A drone carries two petrol generator sets under its body. Each hangs from one of these parts, which also carries the set's electronics and radiator. Datum: the upright crankshaft axis, x outboard.

Fixing points (x, y in mm):
- four rubber isolators above, M8: x = -45 and 100, y = ±150
- engine below, four M8 bolts: (±62, ±80)
- two electronics boxes below, M6: x = -42 and 144, y = ±182 and ±238
- two radiator stays below, M6: (136, ±134)

Conditions:
- The whole set weighs about 17 kg; a hard landing triples that to 500 N.
- Cables hang from 91 mm inboard, and leg fittings stand from 164 mm outboard.
- Engine heat and vibration. Every gram costs payload.
- 80 a year.

All the fixing points can lie in one plane, so a flat plate is enough. It is laser-cut from 6.35 mm 6061 and left bare, with no bends or welds to distort the pattern.

The plate measures 248 x 508 mm, from x = -88 to 160, which keeps it clear of the cables and passes the leg fittings with about 4 mm to spare. Solid, it would weigh 2.2 kg. Six openings with 12 mm corner radii bring that to about 1.1 kg, and the metal left forms bars that run between the fixing points. The narrowest is 13 mm.

The weak line lies across the plate's middle, where the openings leave 46 mm of width. Half of 500 N at 70 mm, from isolators to engine bolts, gives 17.5 N m, and 17,500 / 309 mm³ = 57 MPa, even without help from the engine's own stiffness. The M8 holes are 9 mm and the M6 holes 6.6 mm, so that bought units with their own tolerances go on.

The model, in CadQuery:

```python
"""Cradle."""

import cadquery as cq


def corners(x, y):
    return [(x, y), (-x, y), (-x, -y), (x, -y)]


CRADLE_T = 6.35
ISOLATORS = [(x, y) for x in (-45, 100) for y in (-150, 150)]
POSTS = corners(62, 80)
BOX_Y = (-250, -170)
BOX_BOLTS = [(x, y) for x in (-42, 144) for y in (-238, -182)]
RADIATOR_X = (144, 192)
RADIATOR_Y = (120, 148)
HOSE_Y = sum(RADIATOR_Y) / 2
STAY_W = 15.875
STAYS = [(RADIATOR_X[0] - STAY_W / 2, s * HOSE_Y) for s in (1, -1)]


def rounded_plate(at, size, radius):
    return (
        cq.Workplane("XY")
        .center(*at)
        .box(*size, CRADLE_T, centered=(True, True, False))
        .edges("|Z")
        .fillet(radius)
    )


def make_cradle():
    cradle = rounded_plate((36, 0), (248, -2 * BOX_Y[0] + 8), 10)
    for at, size in [((0, 0), (150, 130)), ((120, 0), (52, 240))] + [
        ((x, s * y), size)
        for s in (1, -1)
        for x, y, size in ((51, 210, (150, 60)), (24, 132, (104, 64)))
    ]:
        cradle = cradle.cut(rounded_plate(at, size, 12))
    for d, spots in (
        (9, ISOLATORS + POSTS),
        (6.6, STAYS + [(x, s * y) for x, y in BOX_BOLTS for s in (1, -1)]),
    ):
        holes = cq.Workplane("XY").pushPoints(spots).circle(d / 2).extrude(CRADLE_T)
        cradle = cradle.cut(holes)
    return cradle


result = make_cradle()
```
